Spinning at 20,000 rpm, the rotor of a quadcopter motor needs a shaft to run in its bearings. The propeller and magnets both sit on the rotor's bell, so drive torque does not pass through the shaft. What it does carry is 3 N of upward thrust, a 100 N check load along its axis, and side knocks from propeller strikes.

Heights are from the motor's foot. Two ball bearings with 3 mm bores lie from 0.2 to 3.2 and from 9.2 to 12.2 mm; the rotor must slide out of them for repair. The aluminium bell has a blind bore of 2.978 mm from 12.7 to 18.5 mm, and must never come off. Below the lower bearing go a 0.5 mm washer and a 0.6 mm thick E-clip, DIN 6799 size 2.3, with 0.15 mm of end play. Nothing may reach below -3 mm. Yearly need: 8,000.

Two fits on one diameter settle this part. At 2.99 mm it slides in the 3 mm bearings and is 0.012 mm tight in the bell's 2.978 mm bore, so a plain cylinder does both jobs. Holding that calls for grinding. The shaft is stainless steel 420, turned, hardened against bending and wear, and ground to js5.

It runs from -2.2 to 18.5 mm, which fills the bell's 5.8 mm bore to the bottom. The clip's groove is 2.3 mm in diameter and 0.65 mm wide for the 0.6 mm clip. It starts at -1.05 mm, which is the bearing's face less washer, end play and clip.

An upward load pulls on the groove's section of 4.2 mm², so the 100 N check gives 24 MPa. Below the groove 1.15 mm of shaft remains to back the clip. Chamfers of 0.3 mm lead the ends into bearing and bell.

The model, in CadQuery:

```python
"""Motor shaft."""

import cadquery as cq

TUBE_TOP = 12.2
BEARING_BORE = 3
BEARING_W = 3
BEARING_Z = (0.2, TUBE_TOP - BEARING_W)
LEAD_IN = 0.3
WASHER_T = 0.5
END_PLAY = 0.15
SHAFT_D = BEARING_BORE - 0.01
SHAFT_Z = (-2.2, 18.5)
CLIP_GROOVE = 2.3
CLIP_T = 0.6
GROOVE_W = 0.65
GROOVE_Z = BEARING_Z[0] - WASHER_T - END_PLAY - CLIP_T

groove = (
    cq.Workplane("XY", origin=(0, 0, GROOVE_Z))
    .circle(SHAFT_D)
    .circle(CLIP_GROOVE / 2)
    .extrude(GROOVE_W)
)

shaft = (
    cq.Workplane("XY", origin=(0, 0, SHAFT_Z[0]))
    .circle(SHAFT_D / 2)
    .extrude(SHAFT_Z[1] - SHAFT_Z[0])
    .faces("<Z or >Z")
    .edges()
    .chamfer(LEAD_IN)
    .cut(groove)
)

result = shaft
```
